The electronics of a camera gimbal ride behind its roll motor, on the back of the clamps that hold the motor to an upright tube. Design the plate that carries them.

Take the roll axis as the origin, y up.
- The clamps offer a flat back with four M3 bolts through it, at x = ±19, y = ±16. These bolts also hold the motor, so the plate lies under their heads.
- The controller is 56 wide and 50 high, with M3 threads at x = ±21, y = 53 and 87. Its screws come from the plate's far side.
- With two radios bonded to it, it weighs 0.11 kg. Allow 3 g.
- Motor and sensor leads, a bundle of about 10 mm, come straight back along the roll axis.
- Twenty a year.

Both hole patterns lie in one plane, so a flat strip does it: 56 wide like the controller, and 122 high from below the clamp bolts to just above the controller.

The load is small. 0.11 kg at 3 g, 54 mm above the upper bolts, bends the plate by 0.17 N m. Beside the lower window, at the bolt holes, 23 mm of width remains, and 1.9 mm sheet sees about 12 MPa. I use laser-cut 7075-T6.

The lower window, 26 x 60, passes the leads along the roll axis with room for their plugs, and leaves 4.3 mm beside each bolt hole. The upper one, 32 x 40, opens the controller's back to the air and saves weight. A full-width band stays between them and ties the two sides together.

CAD program (FreeCAD, mm):

```python
"""Controller plate."""

import FreeCAD as App
import Part
from FreeCAD import Vector

CLEAR = {2.5: 2.9, 3: 3.4, 4: 4.5, 5: 5.5}
PLATE = 1.9
DRIVE_SCREWS = [(x, y) for x in (-19, 19) for y in (-16, 16)]
BOOM_PAIR = DRIVE_SCREWS[-1][1]
BOARD_PLATE_W = 56
BOARD_PLATE_H = 122
GCU_Z = 70


def four(x, y):
    return [(-x, -y), (x, -y), (x, y), (-x, y)]


def rounded_plate(width, height, radius, y):
    """Plate centred on (0, y) with rounded upright edges."""
    box = Part.makeBox(width, height, PLATE, Vector(-width / 2, y - height / 2, 0))
    upright = [e for e in box.Edges if e.BoundBox.ZLength > PLATE / 2]
    return box.makeFillet(radius, upright)


plate = rounded_plate(BOARD_PLATE_W, BOARD_PLATE_H, 5, BOARD_PLATE_H / 2 - BOOM_PAIR - 8)
cuts = [
    Part.makeCylinder(CLEAR[3] / 2, PLATE, Vector(x, y, 0))
    for x, y in DRIVE_SCREWS + [(x, GCU_Z + y) for x, y in four(21, 17)]
]
cuts.append(rounded_plate(26, 60, 6, 12))
cuts.append(rounded_plate(32, 40, 6, GCU_Z))

result = plate.cut(cuts)
Part.show(result)
```
